- Protects a 4 mm polyurethane vacuum hose and four thin wires where they leave the top of a robot's hollow steel shaft and bend over into the arm.
- Datum: the shaft's top face. The bore is 13 mm and narrow for 43 mm below it; further down the shaft is wider. At the top is a recess 15 mm in diameter and 1.5 mm deep.
- A pulley is screwed on the top face afterwards. Its web is 4 mm thick and also has a 13 mm hole.
- Hose and wires are held at the shaft's foot and in the arm. The arm swings 111 degrees against the shaft, so they twist and rub in the bore at every stroke.
- No other load. It must stay in place without adhesive, and shed as little as possible.
- Cleanroom air, 15 to 35 °C.
- Quantity: 300 a year.

Hose and wires rub here at every stroke, and steel edges would cut into them. A sleeve of acetal, which slides well without grease, covers the whole narrow length. It runs from 43 mm below the shaft's face to 4 mm above, flush with the pulley's web, so both edges are covered.

The outside is 12.85 mm, which drops into the 13 mm bore by hand. The 10.5 mm bore leaves a wall of just under 1.2 mm and gives hose and wires room to turn past each other. Both mouths have 0.6 mm chamfers, as the hose bends over the upper one.

A collar of 14.85 mm lies in the shaft's recess, and the pulley shuts it in. It is 1.35 mm thick in a recess of 1.5 mm, so the pulley seats on the shaft and not on plastic. No glue is needed, and the liner comes out once the pulley is off.

It is turned from rod: all its shapes are round, and 300 a year would not repay a mould.

The part in OpenSCAD (millimetres):

```openscad
// Hose liner. Hose and wires turn in it with the arm. The shoulder pulley traps its collar; heights from the shaft's end.

$fn = 96;

LEAD_IN = 0.6;
SHAFT_BORE = 13;
SHAFT_HEAD_Z = 752;
SHAFT_TOP = 787;
SHAFT_PLUG_L = 8;
LINER_BORE = 10.5;
LINER_COLLAR = [15, 1.5];
LINER_PLAY = 0.15;
PULLEY_WEB = 4;

foot = SHAFT_HEAD_Z - SHAFT_PLUG_L - SHAFT_TOP;
top = PULLEY_WEB;

module liner() {
    r_bore = LINER_BORE / 2;
    r_body = (SHAFT_BORE - LINER_PLAY) / 2;
    r_collar = (LINER_COLLAR[0] - LINER_PLAY) / 2;

    rotate_extrude()
        polygon([
            [r_bore + LEAD_IN, foot],
            [r_body, foot],
            [r_body, -LINER_COLLAR[1]],
            [r_collar, -LINER_COLLAR[1]],
            [r_collar, -LINER_PLAY],
            [r_body, -LINER_PLAY],
            [r_body, top],
            [r_bore + LEAD_IN, top],
            [r_bore, top - LEAD_IN],
            [r_bore, foot + LEAD_IN]
        ]);
}

liner();
```
